The upright of a height-adjustable walker is a tube of 43.4 mm bore and 2.1 mm wall, and this part sits in its top end, flush with the edge, inside a plastic cap that leaves a 43.2 mm opening. It holds a gas spring that hangs below, pushes with 55 N and has an M10 × 1 neck 12 mm long, 11 mm ahead of the tube's axis, and a 6 mm rod that rises from the neck through this part to the handlebar; it lets a cable harness through an 18 mm passage 10.5 mm behind the axis; and it takes an M4 × 6 screw that enters through the tube's wall 11 mm below the top, 45° inboard of straight ahead. That screw carries about 110 N, half the lower frame's weight plus the spring's push, if the walker is lifted by its handles while unlocked; left and right uprights are mirror images, rain may get in, and 100 are needed a year.

Three jobs share a 43 mm circle, so one solid plug does them all. It is turned from 6061-T6 to 43.2 mm, drilled and tapped, anodised against damp, and bonded into the tube.

The gas spring's thread and the harness hole lie on opposite sides of the axis, with 7.5 mm of metal between them. The harness hole is countersunk by 1 mm at the top, so the cable meets no sharp edge there when the height changes. It slides over the lower mouth too, where a sharp corner would chafe it, so that one is countersunk by 0.5 mm; that leaves 1.1 mm of metal between it and the chamfer on the outside.

A length of 18 mm takes the spring's whole 12 mm neck and leaves metal round the side screw. That screw gets nearly 4 mm of thread behind the tube's wall. There are two such threads, one 45° to each side of straight ahead, so the same piece serves the left and the right upright, and only one thread is used.

CAD program (build123d, mm):

```python
"""Tube end ring. Closes the top of a side tube: it carries the gas spring, takes the key screw's thread and guides the harness."""

from math import cos, radians, sin
from build123d import *

TUBE_TOP_Z = 898
LOCK_ANGLE = 135
KEY_Z = 887
END_RING = (43.2, 18)
GAS_X = -11
GAS_NECK = (10, 12)
HEAD_HOLE_X = 10.5
HEAD_HOLE_D = 18
PITCH = {3: 0.5, 4: 0.7, 5: 0.8, 6: 1, 8: 1.25, 10: 1.5}
UP, DOWN = (0, 0, 1), (0, 0, -1)


def polar(r, angle):
    return r * cos(radians(angle)), r * sin(radians(angle))


def chamfered(points):
    """Corners given as (r, z) or (r, z, chamfer), as plain points."""
    out = []
    for before, point, after in zip(points[-1:] + points[:-1], points, points[1:] + points[:1]):
        at = Vector(point[:2])
        out += [at + (Vector(p[:2]) - at).normalized() * point[2] for p in (before, after)] if point[2:] else [at]
    return [(round(p.X, 4), round(p.Y, 4)) for p in out]


def section(points):
    """Half the section of a round piece."""
    return Plane.XZ * Face(Wire.make_polygon(chamfered(points)))


def hole(at, along, d, depth, **more):
    """A through hole unless blind=True; more: tap, pitch, ream, countersink."""
    return dict(at=tuple(at), along=tuple(along), d=d, depth=depth, **more)


def tapped(at, along, m, depth, pitch=None, **more):
    pitch = pitch or PITCH[m]
    return hole(at, along, round(m - pitch + 0.01, 1), depth, tap=m, pitch=pitch, **more)


def drilled_depth(h):
    """How deep the drill's full diameter goes in a blind hole."""
    return h["depth"] + (2 * h["pitch"] if "tap" in h else 0.8 if "ream" in h else 0)


def cutters(holes):
    """What a list of holes takes away."""
    out = []
    for h in holes:
        r, core, sunk = h.get("tap", h.get("ream", h["d"])) / 2, h["d"] / 2, h.get("countersink", 0) / 2
        points = [(0, 0), (sunk, 0), (r, sunk - r)] if sunk else [(0, 0), (r, 0)]
        points += [(r, h["depth"])]
        if h.get("blind"):
            end = drilled_depth(h)
            points += [(core, h["depth"]), (core, end)] * (core < r) + [(0, end + 0.6 * core)]
        else:
            points += [(0, h["depth"])]
        out.append(Plane(h["at"], z_dir=h["along"]) * Solid.revolve(section(points), 360, Axis.Z))
    return out


END_RING_HOLES = ([tapped((*polar(END_RING[0] / 2, a), KEY_Z - TUBE_TOP_Z), (*polar(-1, a), 0), 4, 5, blind=True) for a in (-LOCK_ANGLE, LOCK_ANGLE)]
                  + [tapped((GAS_X, 0, -END_RING[1]), UP, GAS_NECK[0], END_RING[1], pitch=1), hole((HEAD_HOLE_X, 0, 0), DOWN, HEAD_HOLE_D, END_RING[1], countersink=HEAD_HOLE_D + 2)])


def end_ring_profile():
    outside, length = END_RING
    return [(0, -length), (outside / 2, -length, 0.5), (outside / 2, 0), (0, 0)]


with BuildPart() as ring:
    revolve(section(end_ring_profile()), Axis.Z)
    add(cutters(END_RING_HOLES), mode=Mode.SUBTRACT)
    # The harness slides over the lower mouth of its hole too
    chamfer(ring.edges().filter_by(GeomType.CIRCLE).sort_by_distance((HEAD_HOLE_X, 0, -END_RING[1]))[0], 0.5)

result = ring.part
```
